- Job: keep a robot's cable harness off the gears that turn round it at the foot of the arm, and keep their grease off the cables.
- Datum: the underside of a fixed iron shelf, with z up.
- Shelf: 24 mm thick with an 80 mm bore. M6 threads can be placed in its underside, which is free within 135 mm diameter.
- Harness: six cables, 62 mm across as a bundle, which rub as the arm turns.
- Above the shelf: a gear and reducer bore of 84 mm, turning, up to z = 159.
- At z = 163 to 173: a lip seal for an 80 mm shaft turns with the arm at up to 175°/s. Its lip runs at about z = 166.
- Grease stands above the shelf and must not run down through its bore.
- 60 a year.

The tube has to fit between a 62 mm bundle and an 84 mm turning bore. An outside of 79.9 mm leaves 2 mm to the gears, and a 70 mm bore leaves the cables 4 mm all round.

I turn it from C45 hollow bar, which wastes less than solid. The seal's lip slides at only 3.05 rad/s × 40 mm = 0.12 m/s, so a finely turned surface will do without hardening.

A flange of 120 × 8 mm sits under the shelf on four M6 screws, so the tube goes in from below. It stands 173 mm above the flange, level with the seal's far side. A groove of 77 mm diameter, centred 12 mm up, puts an O-ring in the middle of the shelf. The 2 mm cord is squeezed to 1.5. The wall under the groove is still 3.5 mm.

Both mouths have 2 mm chamfers inside for the cables. Outside, a cone of 25° to the axis leads the seal on, from 79.9 down to 75.5 mm over the top 4.7 mm, with its edges rounded to 0.5 mm. The lip faces down toward the grease, so it meets the tube's end first and could fold or be cut. A lip for an 80 mm shaft wants 15 to 30° and at most 75.5 mm; a plain 1.5 mm chamfer would stand at 45° and end at 76.9 mm, which is 1.4 mm too wide. The cone begins at z = 168.3, still clear of the lip's track at 166, and leaves a flat of 0.4 mm on the tube's end beside the inner chamfer.

CAD program (CadQuery, mm):

```python
"""Guard tube."""

import math
import cadquery as cq

WIDE_PLAY = 0.1  # comes off a large spigot that is only turned
LEAD = 0.8  # lead-in of bores and spigots
CLEAR = {4: 4.5, 5: 5.5, 6: 6.6, 8: 9, 10: 11, 12: 13.5, 20: 22}
SHELF_UNDER = 111
GUARD_D, GUARD_BORE, GUARD_FLANGE, GUARD_TOP = 80, 70, (120, 8), 284
SCREW_SIZE, SCREW_COUNT, SCREW_CIRCLE, SCREW_START = 6, 4, 102, 45  # screws on a bolt circle
O_RING_BORE, O_RING_CORD, GUARD_O_RING_Z = 77, 2, 12
GUARD_CONE, CONE_EDGE = (75.5, 25), 0.5  # end diameter and angle to the axis of the cone that leads the seal's lip on, and the radius on its edges

GUARD_L = GUARD_TOP - SHELF_UNDER
CONE_L = (GUARD_D - WIDE_PLAY - GUARD_CONE[0]) / 2 / math.tan(math.radians(GUARD_CONE[1]))
CONE = [((GUARD_D - WIDE_PLAY) / 2, GUARD_L - CONE_L), (GUARD_CONE[0] / 2, GUARD_L)]  # its two corners in the profile
GUARD_TUBE = [(GUARD_BORE / 2, -GUARD_FLANGE[1]), (GUARD_FLANGE[0] / 2, -GUARD_FLANGE[1]), (GUARD_FLANGE[0] / 2, 0), ((GUARD_D - WIDE_PLAY) / 2, 0),
              *CONE, (GUARD_BORE / 2, GUARD_L)]
GROOVE_W = 1.35 * O_RING_CORD

smallest, largest = cq.selectors.RadiusNthSelector(0), cq.selectors.RadiusNthSelector(-1)

# turned, with the cone's edges rounded
tube = cq.Workplane("XZ").polyline(GUARD_TUBE).close().revolve(360, (0, 0), (0, 1))
tube = tube.faces("%CONE").edges("%CIRCLE").fillet(CONE_EDGE)

# both ends of the bore, then the flange's rim
tube = tube.faces("<Z or >Z").edges(smallest).chamfer(2)
tube = tube.faces("<Z").edges(largest).chamfer(LEAD)
tube = tube.edges(largest).edges(">Z").chamfer(0.4)

# O-ring groove
groove = (
    cq.Workplane("XY", origin=(0, 0, GUARD_O_RING_Z - GROOVE_W / 2))
    .circle(GUARD_D / 2)
    .circle(O_RING_BORE / 2)
    .extrude(GROOVE_W)
)

# screw holes in the flange
screws = (
    cq.Workplane("XY")
    .polarArray(SCREW_CIRCLE / 2, SCREW_START, 360, SCREW_COUNT)
    .circle(CLEAR[SCREW_SIZE] / 2)
    .extrude(-GUARD_FLANGE[1])
)

result = tube.cut(groove).cut(screws)
```
